Background: six neutral outlets of a distribution block share one housing, which guides wires and release buttons and covers live contacts. Datum: x from the block's left side, y from the housing's lower end, z from its seat.

- Wire axes: x = 6.5, y = 7.3 and every 22.2 mm; wires up to 16 mm² with ferrules.
- Contacts: 8 mm wide, from 4.9 mm below to 15.2 mm above each axis, 13 mm high.
- Buttons: body 10.3 mm wide, cap 8.7 x 6.9 mm, centred 9.65 mm above the axis; stroke 6 mm.
- Pitch to the next housing: 136.5 mm. Column width: 13 mm.
- Base, left: a wall at x = 1 with barbs 4 mm wide at y = 5, 47.5, 69.7, 91.9 and 114.1, catching at z = -10.8. It is 1.3 mm thick and, except in the last 1.5 mm at each end, rises to z = 6.8, where it stops the buttons.
- Base, right: a wall at x = 12 with openings 3.6 mm wide at y = 9.75, 48.75, 74.75 and 120.25, upper edge z = -7.5. Posts from x = 10.7 to 12, from 5.5 to 13 mm above each wire axis, also rise to z = 6.8 and stop the buttons.
- A wire may pull its contact forward with 100 N.
- 7 mm of creepage to the outside.
- 60,000 a year.

One moulding holds all six cells, as they lie end to end in a column only 13 mm wide. PA6-GF30 V0 suits the snaps and the creepage.

The outer seam is the critical place, because live contacts stand right behind it. A plain butt joint at z = 0 would leave a short path to the side. So the left wall runs on past the seat as a skirt, 13.9 mm down over the base's wall, and the path has to go round the lap. Short gussets do the same at the end joints.

The skirt has five windows, 4.8 mm wide, for the base's barbs. On the right, four legs, 4 mm wide and 1 mm thick, hook under the inner wall with barbs of 2.8 mm.

Each funnel narrows from 10 mm to 6.4 mm and centres the wire. Beside it, a shoulder under the front traps the button, which is loaded from the open back. The core forms the cells with 0.6 degrees of draft, and slides form the windows and barbs.

The part in CadQuery (millimetres):

```python
"""Neutral housing. Six cells; the left wall runs down over the base's wall as a skirt, whose windows catch the barbs.

Here x = 0 is on the wire axes, 6.5 mm from the block's left side, and the seat is at z = 20; y is as in the brief.
"""

import cadquery as cq

FRONT = 53
DRAFT, WALL, RIB, PLAY = 0.6, 1.5, 1.2, 0.1
FLOOR = (4.5, 6)
BAR_Z = (6, 18)
LINER_T = 0.8
DECK = BAR_Z[1] + LINER_T
SEAM = DECK + RIB
PITCH = 13
PHASE_WAYS = 21
N_PITCH, N_WAYS, N_FIRST, N_X = 22.2, 6, 7.3, PITCH / 2
NICK_X, NICK_Y = (-3, -0.5), (134, 135)
MODULE = PHASE_WAYS * PITCH / 2
N_CELLS = [N_FIRST + i * N_PITCH for i in range(N_WAYS)]
FUNNEL = [(FRONT, 5, -5.1, 3), (37, 4.85, -4.9, 4.5), (34, 3.2, -3.5, 3)]  # z, radius, flat side, its corners; takes a 16 mm2 ferrule of DIN 46228-4
CAP_X = (-13.1, -6.2)
CAP_W = 8.7
BUTTON_Z = (32.8, FRONT - RIB)
SHOULDER = 50.5
STROKE = 6
SPRING_ROOM, SPRING_ROOM_W, WIRE_ROOM_W, NECK_X = (-15.4, -4.75), 11.1, 8.8, -1.5
KERB_TOP = BUTTON_Z[0] - STROKE
CONTACT_X = (-15.2, 4.9)
CONTACT_T = 1.5
CONTACT_TOP = 33
HOOK_T, HOOK_TIP, BARB_W, BARB, BARB_LAND = 1, 9.7, 4, 0.7, 0.5
WINDOW_W = 4.8
WINDOW_Z = (9, 12.5)
N_HOOKS = (5, 47.5, 69.7, 91.9, 114.1)
N_INNER_HOOKS, INNER_BARB_W = [k * PITCH for k in (0.75, 3.75, 5.75, 9.25)], 2.8  # beside the barbs of the next column's housings, which hook under the same wall
MIDDLE_WALL = (12, PITCH + PLAY)
INNER_WALL, GUSSET_X, GUSSET_Z = (1, 2.3), 4, 14  # inside the neutral housings' skirts
ETCH = 0.4


def about(middle, size):
    return middle - size / 2, middle + size / 2


def grown(span, by):
    return span[0] - by, span[1] + by


def prism(x, y, z, draft=0):
    """A block over three spans; its draft narrows it from the start of the z span to the end."""
    start, end = z
    way = 1 if end > start else -1
    plane = cq.Plane(origin=(sum(x) / 2, sum(y) / 2, start), xDir=(1, 0, 0), normal=(0, 0, way))
    return cq.Workplane(plane).rect(x[1] - x[0], y[1] - y[0]).extrude(abs(end - start), taper=draft)


def hook(width, barb_width):
    """A leg that hangs from the seam, with its outer face at x = 0 and its barb toward -x."""
    catch = WINDOW_Z[1] - 2 * PLAY
    leg = (
        cq.Workplane("XZ")
        .polyline([(0, SEAM), (0, catch), (PLAY / 2, HOOK_TIP), (HOOK_T - PLAY, HOOK_TIP), (HOOK_T, SEAM)])
        .close()
        .extrude(width / 2, both=True)
    )
    barb = (
        cq.Workplane("XZ")
        .polyline([(PLAY, catch), (-BARB, catch), (-BARB, catch - BARB_LAND), (PLAY / 2, HOOK_TIP)])
        .close()
        .extrude(barb_width / 2, both=True)
    )
    return leg.union(barb)


def funnel():
    sections = [
        cq.Workplane("XY", origin=(0, 0, z))
        .moveTo(0, radius)
        .lineTo(flat + corner, radius)
        .tangentArcPoint((-corner, -corner))
        .lineTo(flat, corner - radius)
        .tangentArcPoint((corner, -corner))
        .lineTo(0, -radius)
        .threePointArc((radius, 0), (0, radius))
        .close()
        .val()
        for z, radius, flat, corner in FUNNEL
    ]
    return cq.Workplane(obj=cq.Solid.makeLoft(sections, True))


def cell():
    """The room behind a funnel for contact, spring and button"""
    room = prism(SPRING_ROOM, about(0, SPRING_ROOM_W), (SEAM, SHOULDER), DRAFT)
    for x, top in ((CONTACT_X[1] + 2 * PLAY, CONTACT_TOP + PLAY), (CONTACT_X[1] - CONTACT_T + PLAY, FUNNEL[-1][0]), (NECK_X, SHOULDER)):
        room = room.union(prism((CAP_X[1], x), about(0, WIRE_ROOM_W), (SEAM, top), DRAFT))
    return (
        room
        .union(prism(grown(CAP_X, 1.5 * PLAY), about(0, CAP_W + 4 * PLAY), (BUTTON_Z[1], FRONT), DRAFT))
        .union(prism((SPRING_ROOM[0], CAP_X[1] + 5 * PLAY), about(0, SPRING_ROOM_W), (SEAM, BUTTON_Z[1]), DRAFT))
        .union(prism((CAP_X[0] - RIB / 2, CAP_X[1]), about(0, CAP_W + RIB), (BUTTON_Z[1], FRONT), 30))  # leads the cap back in
    )


rooms, run, inside = [cell(), funnel()], grown((0, MODULE), -PLAY / 2), -SPRING_ROOM_W / 2

housing = prism((-PITCH, inside), run, (SEAM, FLOOR[1] + PLAY), DRAFT)
for y in ((run[0], run[0] + RIB), (run[1] - RIB, run[1])):  # gussets lengthen the path through the end joints
    housing = housing.union(prism((-PITCH, GUSSET_X - N_X), y, (SEAM, GUSSET_Z), DRAFT))
housing = housing.cut(prism((-2 * PITCH, -N_X), grown(run, WALL), (0, FRONT)))
for y in N_HOOKS:
    housing = housing.cut(prism((-N_X, WALL - N_X), about(y, WINDOW_W), WINDOW_Z))

housing = (
    housing
    .union(prism(about(0, PITCH), run, (SEAM, FRONT), DRAFT))
    .cut(prism((inside, INNER_WALL[1] + PLAY - N_X), grown(run, -RIB), (SEAM, KERB_TOP), DRAFT))
    .cut(prism(NICK_X, NICK_Y, (FRONT, FRONT - ETCH)))
)

for y in N_CELLS:
    for room in rooms:
        housing = housing.cut(room.rotate((0, 0, 0), (0, 0, 1), -90).translate((0, y, 0)))

inner_hook = hook(BARB_W, INNER_BARB_W).rotate((0, 0, 0), (0, 0, 1), 180)
for y in N_INNER_HOOKS:
    housing = housing.union(inner_hook.translate((MIDDLE_WALL[0] - PLAY - N_X, y, 0)))

result = housing
```
